- Seals the flat cover over the closed end of an auger's bearing, which is packed with grease and works in water up to 20 m deep.
- Housing face: 118 mm across, with a 72 mm bore.
- In that bore, flush with the face, lies the bearing's outer ring. Its flat reaches in to about 60 mm; inside that, parts turn.
- The cover must also press on this ring, to hold it in place.
- Four M8 bolts on a 98 mm circle pass through.
- Room between face and cover when tight: 1.6 mm.
- 60 a year.

The joint has to keep out 2 bar of water, live with grease and pass on the cover's pressure to the bearing. Nitrile sheet does all three and is cheap to cut flat.

I take 2 mm sheet. In the 1.6 mm joint it is squeezed by a fifth, enough to follow small errors between housing face and bearing ring.

The outside matches the face at 118 mm. The bore is 62 mm, not 72: the rubber then lies on 5 mm of the outer ring all round and presses it home, yet stays clear of the turning parts.

The bolt holes are 9 mm. Between them and the housing's bore 8.5 mm of sealing width is left, and 5.5 mm on the outside.

CAD program (build123d, mm):

```python
"""Cap gasket."""

import math
from build123d import *

GASKET = 2
CLEAR = {4: 4.5, 5: 5.5, 6: 6.6, 8: 9, 10: 11, 12: 13.5, 16: 17.5}
AUGER_SEAL = (42, 62, 7)
HOUSING_FLANGE = 118
HOUSING_CIRCLE = 98


def polar(r, angle):
    return r * math.cos(math.radians(angle)), r * math.sin(math.radians(angle))


def ring_of(d, count, start=45):
    return [polar(d / 2, start + 360 * k / count) for k in range(count)]


def plate(face, thickness, *holes):
    """A flat piece: face, less each (diameter, centres)."""
    with BuildPart() as piece:
        with BuildSketch():
            add(face)
            for d, centres in holes:
                with Locations(*centres):
                    Circle(d / 2, mode=Mode.SUBTRACT)
        extrude(amount=thickness)
    return piece.part


HOUSING_HOLES = ring_of(HOUSING_CIRCLE, 4)
thickness = GASKET

result = plate(Circle(HOUSING_FLANGE / 2).face(), thickness, (CLEAR[8], HOUSING_HOLES), (AUGER_SEAL[1], [(0, 0)]))
```
